- Two of these carry a straight 45° stair, one on each side of its treads.
- Datum: the floor, z = 0, and the stringer's centreline at its foot, y = 0. The foot stands on a plate whose top is at z = 20.
- At y = 3,930 the upper end meets the open, upright end of a landing beam, which reaches from z = 3,802 to 4,082. The beam is a box section, 280 x 50 x 5 mm, and runs on level in line with the stringer. Its only other support is a leg under its middle, at y = 4,390.
- Nineteen level treads, each 230 mm deep, are fixed to the inner face, one every 204.5 mm of height. Rail posts stand against the outer face.
- Load on each stringer: 1.8 kN per metre of plan length, people, treads and rails included.
- Stock bars are 6 m long.
- Dry hall; 24 a year.

I choose a box section, S235, 180 x 50 x 5 mm, set on edge. Its flat faces take treads and posts without brackets, and all joints are welded before painting.

Both ends are sawn at 45°: the foot cut lies level on its plate and the top cut stands upright against the landing beam. The centreline measures 3,930 x √2 = 5,558 mm and the longer edge 5,738 mm, so one stock bar is enough.

At 45°, a level line across a 180 mm section is 255 mm long. That gives a 230 mm tread a weld along nearly all of its end. The top cut is also 255 mm high and fits within the beam's 280 mm end, where the side walls of both meet edge to edge and are butt-welded.

The landing beam rests on its leg alone, so the span runs from the stringer's foot to that leg, 4.39 m in plan. Bending is 1.8 x 4.39² / 8 = 4.3 kN m, or about 53 MPa, with some 8 mm of sag. The joint with the beam still carries 1.8 x 3.93 x 0.46 / 2 = 1.6 kN m, which puts under 20 MPa on its two upright welds at full wall thickness.

The part in FreeCAD (millimetres):

```python
"""Stair stringer. It lies along X from the middle of its foot cut, which is y = 0, z = 20 in the brief; +Y is its upper edge, and Z runs across the stair."""

import math
import FreeCAD as App
import Part
from FreeCAD import Vector

PLATFORM_TOP = 4090
STRINGER = (180, 50, 5)


def rounded_bar(x, length, w, h, radius):
    """A bar along X from x, centred on the axis, with its long edges rounded."""
    bar = Part.makeBox(length, w, h, Vector(x, -w / 2, -h / 2))
    long_edges = [e for e in bar.Edges if e.BoundBox.XLength > length / 2]
    return bar.makeFillet(radius, long_edges)


def mitre(bar, length, angles):
    """Saws both ends of the bar; each cut leans by its angle in the XY plane."""
    for x, angle, turn in zip((0, length), angles, (180, 0)):
        waste = Part.makeBox(1000, 2000, 2000, Vector(0, -1000, -1000))
        waste.Placement = App.Placement(Vector(x, 0, 0), App.Rotation(Vector(0, 0, 1), turn - angle)) * waste.Placement
        bar = bar.cut(waste)
    return bar


length = (PLATFORM_TOP - 160) * math.sqrt(2)
mitres = (-45, 45)

w, h, wall = STRINGER
spare = 2 * w
outer = rounded_bar(-spare, length + 2 * spare, w, h, 2 * wall)
inner = rounded_bar(-spare, length + 2 * spare, w - 2 * wall, h - 2 * wall, wall)
tube = mitre(outer.cut(inner), length, mitres)

result = tube
Part.show(result)
```
